- Weatherproof base for a drone's satellite receiver, compass and barometer, on top of a thin mast.
- Datum: centre of the head's underside, z up.
- Mast: carbon tube, 3 mm outside and 2 mm bore, bonded in from below; its end is at z 0.8. A six-core lead, 1.6 mm across, comes up through it and is potted in the head, which shuts off air and water from the mast.
- Sensor module: 18 x 18 mm, 6.5 mm high, underside at z 3.5.
- Cover: 34 mm outside, 31.6 mm bore, rests at z 7 and needs centring.
- The barometer must feel outside air through a stick-on membrane, 6.4 mm across, that keeps water out.
- Steel and other magnetic parts are ruled out. Mass up here should be low.
- 100 a year.

Radio and compass both need a non-metallic, non-magnetic housing. At 100 a year that means laser-sintered PA12, painted with epoxy to close its pores.

The shell is a dish 34 mm across with 1.2 mm walls and a 6.5 mm edge radius. A neck 6 mm long below it gives the mast tube 6.8 mm of bonded length in a 3.1 mm bore. A 2 mm hole carries on for the lead.

The module stands on three 3 mm posts. A lower post in the middle, 1 mm beneath the module, leaves room for the lead's cores to fan out.

A 3 mm port lies 7 mm off centre in the floor, clear of all posts so that the membrane sticks flat. It faces down, so rain does not stand on it. A lip rises 1.2 mm above the rim and centres the cover with 0.2 mm of play.

CAD program (FreeCAD, mm):

```python
"""Mast head."""

import math
import FreeCAD as App
import Part
from FreeCAD import Vector

MAST_SEAT_Z = 113.8
FOOT_H = 11
FOOT_NECK_H = 10
FOOT_SOCKET_L = 12
ROD_BORE = 2
ROD_SEAT_D = 3.1
ROD_L = 45
HEAD_D = 34
HEAD_Z = 167
HEAD_H = 14
HEAD_EDGE = 6.5
HEAD_WALL = 1.2
HEAD_NECK_D = 5.5
HEAD_NECK_H = 6
GNSS_SEAT = 3.5
GNSS_POST = (7, 3)
STATIC_PORT_R = 7
STATIC_PORT_D = 3
ROD_Z = MAST_SEAT_Z + FOOT_H + FOOT_NECK_H - FOOT_SOCKET_L


def polar(r, angle):
    """The point r along the line at that angle from -y toward +x."""
    s, c = math.sin(math.radians(angle)), math.cos(math.radians(angle))
    return Vector(r * s, -r * c, 0)


def rounded_end(radius, depth, edge):
    """A drum on z = 0 whose top edge is rounded."""
    drum = Part.makeCylinder(radius, depth)
    return drum.makeFillet(edge, [e for e in drum.Edges if e.CenterOfMass.z > 0.75 * depth])


def head_half():
    """Half of the mast head's shell, open at z = 0."""
    outside = rounded_end(HEAD_D / 2, HEAD_H / 2, HEAD_EDGE)
    inside = rounded_end(HEAD_D / 2 - HEAD_WALL, HEAD_H / 2 - HEAD_WALL, HEAD_EDGE - HEAD_WALL)
    return outside.cut(inside)


inner = HEAD_D / 2 - HEAD_WALL

# z = 0 at its underside
shell = head_half().rotated(Vector(0, 0, 0), Vector(1, 0, 0), 180).translated(Vector(0, 0, HEAD_H / 2))

# the lip that centres the cap
points = [(inner + 0.3, HEAD_H / 2 - 2), (inner + 0.3, HEAD_H / 2), (inner - 0.2, HEAD_H / 2), (inner - 0.3, HEAD_H / 2 + 1.2),
          (inner - 1.3, HEAD_H / 2 + 1.2), (inner - 1.3, HEAD_H / 2 - 2)]
profile = Part.Face(Part.makePolygon([Vector(x, 0, z) for x, z in points + points[:1]]))
lip = profile.revolve(Vector(0, 0, 0), Vector(0, 0, 1), 360)

# the lead's cores fan out over it, and the module stands on three posts
post = Part.makeCylinder(GNSS_POST[0] / 2, GNSS_SEAT - 1)
posts = [Part.makeCylinder(GNSS_POST[1] / 2, GNSS_SEAT, polar(STATIC_PORT_R + 1, a)) for a in (0, 120, -120)]
static_port = Part.makeCylinder(STATIC_PORT_D / 2, HEAD_WALL, Vector(0, STATIC_PORT_R, 0))

neck = Part.makeCone(HEAD_NECK_D / 2 - 0.3, HEAD_NECK_D / 2 + 0.3, HEAD_NECK_H, Vector(0, 0, -HEAD_NECK_H))
rod_seat = Part.makeCylinder(ROD_SEAT_D / 2, 2 * HEAD_NECK_H, Vector(0, 0, ROD_Z + ROD_L - HEAD_Z - 2 * HEAD_NECK_H))
bore = Part.makeCylinder(ROD_BORE / 2, HEAD_NECK_H + HEAD_H, Vector(0, 0, -HEAD_NECK_H))

head = shell.multiFuse([lip, post, neck] + posts)
head = head.cut(static_port).cut(rod_seat).cut(bore)

result = head.removeSplitter()
Part.show(result)
```
